A robot thumb swings on two small ball bearings. Half of each bearing's seat is in the palm frame, and this cap closes the other half. Datum: the bearing's axis is z, its inner face is at z = 0, and the frame lies toward +y.

- Bearing 5 × 11 × 5 mm, held without play. The cap must also share in stopping it endwise on its outer side.
- Frame: a land in the plane y = 0, 22 mm wide and 6 mm thick in z, with M2 threads at x = ±8.7, z = 3 for M2 × 8 screws.
- The palm cover begins at y = −7.8.
- The thumb's carrier turns just below z = 0, so nothing may project there.
- Load: up to 75 N radially, and 71 N along the axis at the upper bearing.
- 20 a year, both alike.

Play in this seat would show enlarged at the thumb's tip, and a sintered surface is too rough to prevent it. So the cap is printed in PA12 with stock on seat and lands, and both are then milled in one set-up.

The lands lie 0.05 mm behind the bearing's axis. The cap therefore centres on the ring and nips it before it touches the frame. The seat is 11 mm wide and 5 mm deep, and ends at a shoulder with a 9 mm opening. Its last 1.5 mm are relieved to 11.8 mm, where the cutter runs out.

A bridge 13 mm wide reaches to y = −7.5 and leaves 2 mm of nylon outside the ring, or 1.6 mm at the relief, while staying clear of the cover. Beside it two ears, 4 mm thick, take the screw heads, so an 8 mm screw reaches 4 mm into the frame. At 21.6 mm the cap drops between the frame's walls with 0.2 mm on each side.

CAD program (CadQuery, mm):

```python
"""Bearing cap."""

import cadquery as cq

PALM_W = 80
WALL = 2
SLIP = 0.2
THUMB_X = 27
BEARING = 5, 11, 5  # 685 ZZ
LEDGE_T, CAP_SCREW_X, CAP_DEPTH, CAP_SEAT = 6, 8.7, 7.5, 4
LAND_W = PALM_W - 2 * (WALL + THUMB_X)
CAP_NIP, SEAT_RELIEF = 0.05, (11.8, 1.5)  # the relief lets the cutter run out before the shoulder


def bearing_seat(x, y, z, way):
    """The seat of one of the thumb's bearings, from its face at z toward way."""
    face = cq.Workplane("XY", origin=(x, y, z))
    seat = face.circle(BEARING[1] / 2).extrude(way * BEARING[2])
    relief = (
        face.workplane(offset=way * (BEARING[2] - SEAT_RELIEF[1]))
        .circle(SEAT_RELIEF[0] / 2)
        .extrude(way * SEAT_RELIEF[1])
    )
    ledge = face.circle(BEARING[1] / 2 - 1).extrude(way * LEDGE_T)
    return seat.union(relief).union(ledge)


ears = cq.Workplane("XY", origin=(0, -CAP_SEAT, 0)).box(
    LAND_W - 2 * SLIP, CAP_SEAT - CAP_NIP, LEDGE_T, centered=(True, False, False)
)
body = cq.Workplane("XY", origin=(0, -CAP_DEPTH, 0)).box(
    2 * CAP_SCREW_X - 4.4, CAP_DEPTH - CAP_NIP, LEDGE_T, centered=(True, False, False)
)
screws = (
    cq.Workplane("XZ")
    .pushPoints([(-CAP_SCREW_X, LEDGE_T / 2), (CAP_SCREW_X, LEDGE_T / 2)])
    .circle(2.4 / 2)
    .extrude(CAP_SEAT)
)

result = (
    ears.union(body)
    .edges("|Z and <Y")
    .fillet(3)
    .cut(bearing_seat(0, 0, 0, 1))
    .cut(screws)
)
```
